Two of these per stand, 400 a year, carry a shading ring and slide it 110 mm either way. Either may be fitted left or right. Datum: scale zero, X towards the ring.

- Guide: a notch with 45 degree flanks in the end of a 29.8 mm round bar, 22 mm wide at the mouth. Your part must seat with a 12 mm wide crown 5 mm inside. An M6 thumbscrew with an 18 mm washer clamps it. On each side of the round bar, next to your part's edges, a 6 mm index line runs in from the end, in line with the screw.
- Ring bracket: a V with 45 degree flanks and an 11.9 mm flat, bent to 2.5 mm inside radius, from X 152.5 to 194. Its M5 screws are at X 162 and 182.
- Ring wall: inside radius 238 mm, about a point 210 mm in front of the crown's face and 60 mm to the side.

Wind puts 22.5 N on each part at X 172. The position must be readable to 1 mm outdoors, and sun must not glare off it.

A ridge with 45 degree flanks runs along the bar. It is 5.5 mm high, so the shoulders stay 0.5 mm off the round bar and only the flanks seat. At 30 × 15 mm the outer corners come to √(225² + 75²) = 237.2 mm, just inside the ring.

The slot is 8 mm wide and 226 mm long, and its closed ends stop the M6 screw at ±110 mm. The tail is rounded to 15 mm radius, so the ridge still fills the notch there.

With the ring fully out, the wind's moment is 22.5 × 282 = 6350 Nmm. Counting only 9.5 mm of thickness beside the slot, that is 6350 / 331 = 19 MPa, low for 6061-T6.

Under the bracket the flanks run out to the edges as wide bevels, and 0.8 mm reliefs clear its bends. The bar is milled and black anodised. Then both edges are engraved through the film, so the millimetre ticks show bright whichever side it serves.

CAD program (CadQuery, mm):

```python
"""Sliding bar. The origin is the scale's zero, the ring's end lies toward +X and the ridge faces +Z."""

import cadquery as cq

STROKE = 110  # each way
M5, M6 = 5, 6
SLIDE_W, SLIDE_T, SLIDE_SLOT_W = 30, 15, 8
RIDGE_W, RIDGE_H = 12, 5.5  # flanks at 45 degrees
LAND_W, RELIEF_W, RELIEF_DEPTH = 9.8, 6, 0.8  # inside the bracket the ridge's corners clear the bends
RING_SCREW_PITCH = 20
SLIDE_SLOT_L = 2 * STROKE + M6  # its ends meet the thumbscrew
SHOULDER_Z = SLIDE_T - RIDGE_H
BEVEL_H = (SLIDE_W - RIDGE_W) / 2
DETECTOR_UP = 172
RING_W = 44
BEND_R = 2.5
BRACKET_BOTTOM, BRACKET_TOP = -RING_W / 2 + BEND_R, RING_W / 2
SLIDE_TOP = DETECTOR_UP + BRACKET_TOP
BEVEL_L = BRACKET_TOP - BRACKET_BOTTOM
TICK_DEPTH = 0.2
SLIDE_TICKS = {50: SHOULDER_Z, 10: 7, 5: 4, 1: 2.5}  # cut through the black film, so they show bright


def tick_length(ticks, n):
    return next(length for every, length in ticks.items() if n % every == 0)


slide_outline = (
    cq.Workplane("XY")
    .moveTo(SLIDE_TOP, -SLIDE_W / 2)
    .lineTo(-STROKE, -SLIDE_W / 2)
    .threePointArc((-STROKE - SLIDE_W / 2, 0), (-STROKE, SLIDE_W / 2))
    .lineTo(SLIDE_TOP, SLIDE_W / 2)
    .close()
    .extrude(SLIDE_T)
)

slide = (
    cq.Workplane("YZ")
    .polyline([
        (-SLIDE_W / 2, 0),
        (SLIDE_W / 2, 0),
        (SLIDE_W / 2, SHOULDER_Z),
        (RIDGE_W / 2 + RIDGE_H, SHOULDER_Z),
        (RIDGE_W / 2, SLIDE_T),
        (-RIDGE_W / 2, SLIDE_T),
        (-RIDGE_W / 2 - RIDGE_H, SHOULDER_Z),
        (-SLIDE_W / 2, SHOULDER_Z),
    ])
    .close()
    .extrude(SLIDE_TOP, both=True)
    .intersect(slide_outline)
)

# Inside the bracket the flanks run on to the edges.
slide = slide.cut(
    cq.Workplane("YZ", origin=(SLIDE_TOP, 0, 0))
    .pushPoints([(-SLIDE_W / 2, SLIDE_T), (SLIDE_W / 2, SLIDE_T)])
    .polygon(4, 2 * BEVEL_H)
    .extrude(-BEVEL_L)
)
for side in (-1, 1):
    run_out = cq.Solid.makeCone(
        0, BEVEL_H, BEVEL_H, pnt=cq.Vector(SLIDE_TOP - BEVEL_L, side * SLIDE_W / 2, SLIDE_T - BEVEL_H)
    )
    slide = slide.cut(cq.Workplane(obj=run_out))  # the cutter's run-out

slide = slide.cut(
    cq.Workplane("XY", origin=(0, 0, SLIDE_T))
    .pushPoints([(SLIDE_TOP, side * (LAND_W + RELIEF_W) / 2) for side in (-1, 1)])
    .slot2D(2 * BEVEL_L + RELIEF_W, RELIEF_W)
    .extrude(-RELIEF_DEPTH)
)
slide = slide.cut(cq.Workplane("XY").slot2D(SLIDE_SLOT_L, SLIDE_SLOT_W).extrude(SLIDE_T))
slide = slide.cut(
    cq.Workplane("XY")
    .pushPoints([(DETECTOR_UP + side * RING_SCREW_PITCH / 2, 0) for side in (-1, 1)])
    .circle(M5 / 2)
    .extrude(SLIDE_T)
)

# One piece serves left and right, so the rear edge has a scale too
for length in SLIDE_TICKS.values():
    points = [
        (n, side * SLIDE_W / 2)
        for n in range(-STROKE, STROKE + 1)
        for side in (-1, 1)
        if tick_length(SLIDE_TICKS, n) == length
    ]
    slide = slide.cut(
        cq.Workplane("XY", origin=(0, 0, SHOULDER_Z))
        .pushPoints(points)
        .polygon(4, 2 * TICK_DEPTH)
        .extrude(-length)
    )

result = slide
```
